This part closes the underside of a spraying robot's welded steel body, which stands outdoors in the wet. Datum: centre of the front bulkhead's front face; y runs rearward.

- Side walls stand on it, outer faces at x = ±142 mm.
- Front bulkhead: y = 0 to 4. Rear bulkhead: y = 654 to 657. Each has two downward tabs, 14 mm wide and 2 mm long, at x = ±90.
- Two square tubes, 30 mm wide, lie across it from wall to wall, centred at y = 149 and 353.
- Water that gets in must run out everywhere. The drain valves snap into 7 mm holes and have a 2 mm groove.
- Each rear wheel pulls the side edge outward with up to 2.2 kN, spread over 142 mm.
- Hands reach the outer edges.
- 60 a year.

A flat laser-cut blank in S235 does this, 284 × 657 mm, flush with walls and bulkheads so that the edges can be welded. The drain valve's groove asks for 2 mm sheet. That is strong enough: 2,200 N over 142 × 2 mm is about 8 MPa.

The two cross tubes act as dams and divide the floor into three bays. One drain would leave two of them wet, so each bay gets its own 7 mm hole on the centreline, at y = 77, 251 and 477.

Notches 14.2 mm wide in the front and rear edges take the bulkheads' tabs with 0.2 mm play, so the plates place themselves before welding. The blank is too long to tumble, so brushes break its cut edges by 0.3 mm. It is powder coated with the welded body.

The model, in OpenSCAD:

```openscad
// Floor, with its underside on z = 0. The brief's y = 0, the front bulkhead's front face, is y = -197 here.

$fn = 96;
eps = 0.1;

SIDES = [1, -1];  // the steered end, at -y, is the front
THIN = 2;
SHEET = 3;
EDGE_BREAK = 0.3;  // brushed onto the cut edges that hands meet, on pieces too large to tumble
TAB = 14;  // tabs in slots place the plates for welding, and are welded shut and ground flush
TAB_PLAY = 0.2;
BODY_X = 142;
BODY_FRONT = -200;
BODY_REAR = 460;
BULKHEAD_Y = BODY_FRONT + SHEET;
BULKHEAD_T = 4;
BULKHEAD_TAB_X = 90;
DRAINS = [for (y = [-120, 54, 280]) [0, y]];
DRAIN_D = 7;

// The sheet, with its outline chamfered on both faces.
module sheet(edge) {
    length = BODY_REAR - BULKHEAD_Y;
    translate([0, (BULKHEAD_Y + BODY_REAR) / 2, THIN / 2])
        hull() {
            cube([2 * BODY_X, length, THIN - 2 * edge], center = true);
            cube([2 * (BODY_X - edge), length - 2 * edge, THIN], center = true);
        }
}

module holes(points, d) {
    for (p = points)
        translate([p[0], p[1], -eps])
            cylinder(d = d, h = THIN + 2 * eps);
}

// Cutters for slots that widen at both faces to chamfer their edges.
module tab_slots(points, width, high, edge) {
    w = width + TAB_PLAY;
    h = high + TAB_PLAY;
    flare = 2 * (edge + eps);
    for (p = points)
        translate([p[0], p[1], THIN / 2]) {
            cube([w, h, THIN + 2 * eps], center = true);
            for (face = [0, 1])
                mirror([0, 0, face])
                    hull() {
                        translate([-w / 2, -h / 2, THIN / 2 - edge])
                            cube([w, h, edge + eps]);
                        translate([-(w + flare) / 2, -(h + flare) / 2, THIN / 2 + eps])
                            cube([w + flare, h + flare, eps]);
                    }
        }
}

module make_floor(edge = EDGE_BREAK) {
    difference() {
        sheet(edge);
        holes(DRAINS, DRAIN_D);
        for (row = [[BULKHEAD_Y, BULKHEAD_T], [BODY_REAR, SHEET]])
            tab_slots([for (s = SIDES) [s * BULKHEAD_TAB_X, row[0]]], TAB, 2 * row[1], edge);
    }
}

make_floor();
```
